- Carries a robot's forearm on its elbow drive.
- Datum: elbow centre; x along the elbow's axis, z up when the arm hangs.
- Drive output at x = 48: 60 mm face, 20 mm spigot 2 high, six M4 threads on a 46 mm circle, and a 4 mm dowel at z = −23 that stands out 5.
- The drive's other end runs in a bearing in a separate cheek, which must join this piece at x = −47 after the drive is in place.
- The elbow's housing has a 47 mm radius and ends at x = ±46.5, with its edges rounded to 5.5 mm.
- Forearm actuator's output: a 36 mm face at z = −67, 12 mm spigot 2 high, four M3 threads on a 26 mm circle.
- A 4.5 mm cable leaves the elbow's bore outward and enters the forearm along its axis.
- Room: x = 60, y = ±40. Covers are fixed to it.
- Elbow torque: 33 N m at rest, 70 at the peak. 100 a year.

The drive has to go in sideways, so the fork is an L, milled from 7075 and anodised; two M4 screws in the end of its base take the second cheek.

The driven cheek is 7 mm thick and tapers from a 29 mm radius at the elbow to 32 mm of width at the base. Where it meets the base it is 36.7 mm wide, less an 8 mm slot for the cable. The second moment of area is 28,500 mm⁴, so the peak gives 70,000 × 18.3 / 28,500 = 45 MPa. A 6.5 mm fillet fills the corner.

The base is 10 mm thick and passes the elbow's housing at 2 mm. A round neck, 32 mm across and 8 high, reaches down to the forearm's output. Four M3 × 20 screws go through base and neck from above.

Six M4 screws hold the elbow's output, with 500 N of friction each at the peak. The cable runs down outside the cheek, in through the slot and along a groove to the 12 mm bore.

The part in OpenSCAD (millimetres):

```openscad
// Elbow fork.

$fn = 96;
eps = 0.01;

LEAD_IN = 0.5;
PILOT = 20;
DOWEL_PLAY = 0.02;
DOWEL_LEAD_IN = 0.4;

// [pitch, hole, counterbore]
M3 = [0.5, 3.4, 6.2];
M4 = [0.7, 4.5, 7.8];

IDLER_Z = -63;
S17_FACE = 32;
S17_OUT_PCD = 46;

ELBOW_FACE = 48;
FORK_OUT = 55;
FORK_R = 29;
FORK_BASE = [-59, -49];
FORK_END = ELBOW_FACE - S17_FACE + IDLER_Z;
FORK_W = 32;
COVE_R = 6.5;
UNIT_PILOT = 12;
UNIT_PCD = 26;
FOREARM_Z = -67;
BOSS_D = 32;

SIX = [30:60:330];
FOUR = [45:90:315];

// Z out of the elbow's output face, X up
module elbow_output() {
    translate([ELBOW_FACE, 0, 0]) rotate([0, 90, 0]) rotate(180) children();
}

module forearm_output() {
    translate([0, 0, FOREARM_Z]) children();
}

module bolt_circle(d, angles) {
    for (a = angles) rotate(a) translate([d / 2, 0, 0]) children();
}

module rounded(size, radius) {
    offset(r = radius) offset(delta = -radius) square(size);
}

// A bore up through a wall from the XY plane, with a lead-in.
module seat(d, depth, lead_in = LEAD_IN) {
    translate([0, 0, -eps]) {
        cylinder(d = d, h = depth + 2 * eps);
        cylinder(d1 = d + 2 * (lead_in + eps), d2 = d, h = lead_in + eps);
    }
}

// The hole that a screw passes, with a counterbore above the head's seat.
module clearance(screw, grip, sunk) {
    translate([0, 0, -eps]) cylinder(d = screw[1], h = grip + 2 * eps);
    translate([0, 0, grip]) cylinder(d = screw[2], h = sunk + eps);
}

// A blind thread up from the XY plane, with the tap drill going on beyond.
module tapped(d, pitch, depth) {
    core = d - pitch;
    drilled = depth + 2 * pitch;
    rotate_extrude() polygon([
        [0, -eps], [d / 2, -eps], [d / 2, depth], [core / 2, depth],
        [core / 2, drilled], [0, drilled + 0.3 * core]
    ]);
}

module fork_cheek() {
    translate([ELBOW_FACE, 0, 0]) rotate([90, 0, 90])
        linear_extrude(FORK_OUT - ELBOW_FACE) hull() {
            circle(FORK_R, $fn = 192);
            translate([-FORK_W / 2, FORK_BASE[0]]) square([FORK_W, 1]);
        }
}

// The fillet in the inside corner between base and cheek.
module cove() {
    translate([0, FORK_W / 2, 0]) rotate([90, 0, 0]) linear_extrude(FORK_W)
        translate([ELBOW_FACE - COVE_R, FORK_BASE[1] + COVE_R]) difference() {
            translate([0, -COVE_R - 1]) square([COVE_R + 1, COVE_R + 1]);
            circle(COVE_R);
        }
}

module cable_way() {
    translate([32, -4, FORK_BASE[1] - 7]) rotate([90, 0, 90])
        linear_extrude(28) rounded([8, -34 - FORK_BASE[1] + 7], 3.5);
    translate([0, -3.5, FORK_BASE[1] - 6])
        linear_extrude(-38 - FORK_BASE[1] + 6) rounded([35.5, 7], 3.4);
    // ends just within the edge of the boss below
    translate([0, -3.5, FORK_BASE[0]])
        linear_extrude(FORK_BASE[1] - FORK_BASE[0]) rounded([16 - 0.01, 7], 3.4);
}

difference() {
    union() {
        fork_cheek();
        translate([FORK_END, -FORK_W / 2, FORK_BASE[0]])
            cube([ELBOW_FACE - FORK_END + 1, FORK_W, FORK_BASE[1] - FORK_BASE[0]]);
        forearm_output() cylinder(d = BOSS_D, h = FORK_BASE[0] - FOREARM_Z + 1);
        cove();
    }

    // cover screws
    for (y = [-19, 19])
        translate([ELBOW_FACE - eps, y, 16]) rotate([0, 90, 0])
            cylinder(d = 3, h = FORK_OUT - ELBOW_FACE + 2 * eps);

    elbow_output() seat(PILOT, FORK_OUT - ELBOW_FACE);
    forearm_output() seat(UNIT_PILOT, FORK_BASE[1] - FOREARM_Z);
    cable_way();

    // elbow drive: screws and dowel
    elbow_output() {
        bolt_circle(S17_OUT_PCD, SIX) clearance(M4, 3, 4);
        bolt_circle(S17_OUT_PCD, [180])
            seat(4 + DOWEL_PLAY, FORK_OUT - ELBOW_FACE, DOWEL_LEAD_IN);
    }

    // forearm drive
    forearm_output() bolt_circle(UNIT_PCD, FOUR) clearance(M3, 14, 4);

    // idler screws
    for (y = [-9, 9])
        translate([FORK_END, y, (FORK_BASE[0] + FORK_BASE[1]) / 2])
            rotate([0, 90, 0]) tapped(4, M4[0], 9.9);
}
```
